A rower sits in a toy boat and rocks with its oars, about 12° one way and 18° the other. His trunk and legs split fore and aft into two shells; this is the front one. Heights are from the hip axis, sideways from the middle.
- Hips: two fixed pins, 4.4 mm across, free from 11 to 15.7 mm out. The closed figure is pushed on from above by hand, stays on, and pulls off unharmed.
- Back shell: pegs 2.4 mm across, 4 mm long, 8 mm out and 27 mm up. An ST 2.2 × 6.5 screw goes in from the front, midway between them, with 4.7 mm in the back.
- Arm pins: 31.5 mm up, ending 16 mm out, necked to 3.2 mm from 21.8 to 23.4 mm out, with 4.4 mm collars on both sides of the neck. From 20.3 mm inward to their ends they are 3.2 mm again.
- Head: a waist 3.9 mm thick and 4.3 mm deep reaches 3.1 mm below 43 mm, above a foot 7 mm deep.
- 50,000 a year.

Split fore and aft, the trunk can trap head and arm pins as it closes, so one screw holds the whole figure. The shell is moulded in ABS with 1.4 mm walls and opens straight off its core.

It's half of a barrel, 46.6 mm wide and 11 mm deep. Half-holes of 3.3 mm in the side walls close on the arm pins' necks, and inner ribs carry the pins' ends. A slot at the top holds the head's waist.

Each leg is 2.8 mm thick, and this shell carries its front half. With the back it forms a fork round the hip pin: a 4.6 mm seat above a 2.8 mm mouth. The two halves spring apart to pass the pin. A bulkhead above each leg stiffens it, so that the fork grips.

Two bored bosses take the back's pegs. Between them the screw's head sits deep in a recess, on a floor 1.8 mm thick.

The part in FreeCAD (millimetres):

```python
"""Chest."""

import FreeCAD as App
import Part
from FreeCAD import Vector
from math import cos, radians, sin, tan

RIB = 1.1
DRAFT = 1
RIB_DRAFT = 0.6
PLAY = 0.2  # running fit, on the diameter
LEAD = 0.3  # lead-in chamfer
CLEAR_D, SEAT_D = 2.5, 4.7  # for ST 2.2 tapping screws
SCREW_SEAT = 1.8
PIN_D = 4.4
TORSO_ROWS = [(0, 11, 16, 42.5), (8, 10.9, 16, 42.4), (14, 10.5, 16.6, 41.8), (18.5, 9.6, 18.8, 40.6), (21.6, 8.1, 22.4, 39.2), (23.3, 6.5, 25, 38)]  # y, half depth, bottom, top
TORSO_WALL, SHOULDER_Z = 1.4, 31.5
LEG_Y, LEG_T, LEG_W, LEG_TOP, LEG_END, FORK_MOUTH = 14, 2.8, 12.4, 21, -3.6, 2.8
PEG_Y, PEG_Z, PEG_D, PEG_L = 8, 27, 2.4, 4  # two pegs, and between them a screw
NECK_W, NECK_Z, NECK_SEAT, WAIST_W = 7, 43, 3, 4.4
HEAD_T = 4
AXLE_GROOVE_D = 3.2
AXLE_RIB_Y = 17
AXLE_END_Y = 15.5
X, Y, Z = Vector(1, 0, 0), Vector(0, 1, 0), Vector(0, 0, 1)


def boss(at, way, d, length, draft=DRAFT):
    """A round boss or cored hole, d across at its root and narrowing along way."""
    if draft:
        return Part.makeCone(d / 2, d / 2 - length * tan(radians(draft)), length, Vector(*at), way)
    return Part.makeCylinder(d / 2, length, Vector(*at), way)


def bore(at, way, d, depth, draft=0):
    """A cored hole with a lead-in at its mouth."""
    return boss(at, way, d, depth, draft).fuse(boss(at, way, d + 2 * LEAD, LEAD, 45))


def pad(at, length, width, height, draft=RIB_DRAFT):
    """A rib, block or pocket, length (y) x width (z) at its root and narrowing along -x."""
    x, y, z = at
    if not draft:
        return Part.makeBox(height, length, width, Vector(x - height, y - length / 2, z - width / 2))
    wires = []
    for h in (0, height):
        dy = length / 2 - h * tan(radians(draft))
        dz = width / 2 - h * tan(radians(draft))
        corners = [(-dy, -dz), (dy, -dz), (dy, dz), (-dy, dz), (-dy, -dz)]
        wires.append(Part.makePolygon([Vector(x - h, y + v, z + w) for v, w in corners]))
    return Part.makeLoft(wires, True, True)


def torso_body(wall):
    """The half of the trunk's barrel on the chest's side of x = 0, or the room that lies wall inside it."""
    rows = [(-y, *rest) for y, *rest in TORSO_ROWS[:0:-1]] + TORSO_ROWS
    shrink = 1 - wall / TORSO_ROWS[-1][0]
    wires = []
    for y, depth, bottom, top in rows:
        points = [
            Vector(
                (depth - wall) * cos(radians(a)),
                y * shrink,
                (bottom + top) / 2 - ((top - bottom) / 2 - wall) * sin(radians(a)),
            )
            for a in range(0, 360, 20)
        ]
        curve = Part.BSplineCurve()
        curve.interpolate(Points=points, PeriodicFlag=True, Parameters=[float(i) for i in range(len(points) + 1)])
        wires.append(Part.Wire([curve.toShape()]))
    body = Part.makeLoft(wires, True, False, False, 8)
    return body.common(pad((0, 0, SHOULDER_Z), 2 * (TORSO_ROWS[-1][0] - wall) - 0.02, 2 * NECK_Z, NECK_Z))


def prism(profile, y, thickness):
    """A plate from its outline of (x, z) points, centred on y."""
    points = [Vector(x, y - thickness / 2, z) for x, z in profile]
    return Part.Face(Part.makePolygon(points + points[:1])).extrude(Y * thickness)


def fork_notch(hand):
    """The notch by which a leg snaps over its hip pin."""
    y, width = hand * LEG_Y, 2 * LEG_T
    seat = Part.makeCylinder((PIN_D + PLAY) / 2, width, Vector(0, y - width / 2, 0), Y)
    mouth = prism([(-FORK_MOUTH / 2, 0), (-FORK_MOUTH / 2, -2.1), (-PIN_D / 2, LEG_END), (PIN_D / 2, LEG_END), (FORK_MOUTH / 2, -2.1), (FORK_MOUTH / 2, 0)], y, width)
    return seat.fuse(mouth)


def make_chest():
    """The chest, with half of both legs; it parts from the back at x = 0."""
    way, wall_y = -X, TORSO_ROWS[-1][0]

    ribs = []
    for hand in (1, -1):
        ribs.append(boss((0, hand * PEG_Y, PEG_Z), way, PEG_D + 2 * RIB, 11, -RIB_DRAFT))
        ribs.append(pad((0, hand * LEG_Y, SHOULDER_Z - 2), RIB, 2 * (NECK_Z - PEG_Z), 11, -RIB_DRAFT))  # a bulkhead over each leg stiffens its fork
        ribs.append(pad((0, hand * AXLE_RIB_Y, SHOULDER_Z), RIB, AXLE_GROOVE_D + 3, 11, -RIB_DRAFT))
    ribs.append(pad((0, 0, PEG_Z), 2 * LEG_Y, RIB, 11, -RIB_DRAFT))
    ribs.append(pad((0, 0, NECK_Z - NECK_SEAT / 2), HEAD_T + 3, NECK_SEAT, 8, 0))
    ribs.append(boss((0, 0, PEG_Z), way, SEAT_D + 2 * RIB - 0.2, 11, -RIB_DRAFT))
    ribs = ribs[0].multiFuse(ribs[1:])

    half = torso_body(0)
    neck = boss((0, 0, NECK_Z - 2.4), Z, NECK_W + 2.4, 2.4, 15)
    half = half.fuse(neck.common(Part.makeBox(20, 40, 20, Vector(-20, -20, 30)))).removeSplitter()
    for hand in (1, -1):
        blank = prism([(-LEG_W / 2, LEG_TOP), (-LEG_W / 2 + 0.4, LEG_END), (LEG_W / 2 - 0.4, LEG_END), (LEG_W / 2, LEG_TOP)], hand * LEG_Y, 2 * LEG_T)
        corners = [e for e in blank.Edges if e.BoundBox.ZMax < LEG_END + 0.1 and e.BoundBox.YLength > LEG_T]
        blank = blank.makeFillet(1.2, corners)
        leg = blank.common(pad((0, hand * LEG_Y, LEG_TOP / 2), LEG_T, 2 * LEG_TOP, LEG_W, DRAFT))
        half = half.fuse(leg.cut(fork_notch(hand))).removeSplitter()
    half = half.cut(torso_body(TORSO_WALL).cut(ribs))

    for hand in (1, -1):
        half = half.cut(boss((0, hand * AXLE_END_Y, SHOULDER_Z), Y * hand, AXLE_GROOVE_D + 0.1, wall_y, 0))
    half = half.cut(pad((0, 0, NECK_Z), HEAD_T, 2 * NECK_SEAT + 1, WAIST_W / 2, 0))
    for hand in (1, -1):
        half = half.cut(bore((0, hand * PEG_Y, PEG_Z), way, PEG_D + 0.1, PEG_L + 4, RIB_DRAFT))
    half = half.cut(boss((0, 0, PEG_Z), way, CLEAR_D, SCREW_SEAT, 0))
    half = half.cut(boss((-SCREW_SEAT, 0, PEG_Z), way, SEAT_D - 0.1, 11, -RIB_DRAFT))
    return half.removeSplitter()


result = make_chest()
Part.show(result)
```
